The mast of a delivery robot is two uprights joined by a beam at the top. This part closes the beam's open rear and stops the mast racking sideways. Datum: centreline, and distance down from the top.
- Uprights: x 290 to 320 on each side, held rigidly at their feet from 1469 down.
- Beam: from 0 to 179 down. It holds a 4 W computer and a circuit board between x -83 and 160, and needs an outlet for warm air that lets no splash fall on them.
- M4 threads in the uprights at x ±305: 102, 259, 429 and 599 down, and for strap loops on top of the panel at 9 and 47 down.
- Keep clear from 800 down, where a code scanner hangs, and on the uprights from 659 to 715 down, where two more strap loops sit.
- Low mass matters; 100 a year.

A thin sheet screwed to both uprights is very stiff against racking, so 1 mm of 5052 is enough and weighs about 1.1 kg. It is 640 mm wide, to the uprights' outer faces, and 645 mm high. That leaves 870 mm of each upright free to bend sideways between the panel's lowest screws and the foot, instead of some 1300 mm below the beam.

The long lower edge hangs free between the uprights and would flutter. I fold a 20 mm lip forward there, 576 mm wide, so it passes between the uprights with 2 mm to spare on each side.

Nine slots of 30 x 6 mm let the warm air out near the top. They lie between x -259 and -141, beside the boards and not over them. Twelve 4.5 mm holes take the M4 screws. The panel is cut by laser, deburred by hand and left bare.

The part in OpenSCAD (millimetres):

```openscad
/*
Back panel, seen from the middle of its flat sheet's lower edge, 645 below the mast's top.

z points up and y to the rear, with y = 0 on the uprights' backs. The heights among the constants count from the floor; the mast's top is at 1839.
*/

$fn = 96;

CLEAR_4 = 4.5;  // ISO 273 clearance hole for M4
BASE_W = 650;
SKIRT_T = 2;
FOOT_T = 3;
FOOT_X = BASE_W / 2 - SKIRT_T - FOOT_T;
UPRIGHT_W = 30;
TOP_Z = 1839;
UPRIGHT_X = FOOT_X - UPRIGHT_W / 2;
UPRIGHT_IN = FOOT_X - UPRIGHT_W;
PAIR = 38;  // between the two screws of a row on an upright, and of a strap loop
VENT_L = 30;
VENT_W = 6;
VENT_PITCH = 14;
VENTS = 9;
BACK_VENT_X = -200;
BACK_Z = 1194;
BACK_T = 1;
BACK_LIP = 20;
BACK_ROWS = [1240, 1410, 1580, 1737];
LOOP_MAST_Z = [1152, 1811];
SIDES = [1, -1];  // left, right

BACK_SCREWS = [for (s = SIDES, z = BACK_ROWS) [s * UPRIGHT_X, z - BACK_Z]];
LOOP_SCREWS = [for (s = SIDES, dz = [-PAIR / 2, PAIR / 2]) [s * UPRIGHT_X, LOOP_MAST_Z[1] + dz - BACK_Z]];

t = BACK_T;
eps = 0.01;

function arc(centre, r, from, to, steps = $fn / 4) =
    [for (i = [0:steps]) let (a = from + (to - from) * i / steps) centre + r * [cos(a), sin(a)]];

// The lip's section, y across and z up; the bend has an inside radius of t.
module bent() {
    polygon(concat(
        [[t - BACK_LIP, -2 * t]],
        arc([-t, 0], 2 * t, -90, 0),
        [[t, BACK_LIP], [0, BACK_LIP]],
        arc([-t, 0], t, 0, -90),
        [[t - BACK_LIP, -t]]
    ));
}

// Holes through the sheet at each [x, z].
module holes(places, d) {
    for (p = places)
        translate([p[0], t / 2, p[1]])
            rotate([90, 0, 0])
                cylinder(d = d, h = t + 2 * eps, center = true);
}

module vent() {
    hull()
        for (s = [1, -1])
            translate([0, s * (VENT_L - VENT_W) / 2])
                circle(d = VENT_W);
}

difference() {
    union() {
        translate([-FOOT_X, 0, 0])
            cube([2 * FOOT_X, t, TOP_Z - BACK_Z]);
        // stiffening lip
        rotate([90, 0, 90])
            linear_extrude(height = 2 * (UPRIGHT_IN - 2), center = true)
                bent();
    }

    holes(concat(BACK_SCREWS, LOOP_SCREWS), CLEAR_4);

    // vents over the beam's empty end, where rain meets no board
    translate([BACK_VENT_X, t / 2, TOP_Z - BACK_Z - VENT_L])
        rotate([90, 0, 0])
            linear_extrude(height = t + 2 * eps, center = true)
                for (i = [0:VENTS - 1])
                    translate([(i - (VENTS - 1) / 2) * VENT_PITCH, 0])
                        vent();
}
```
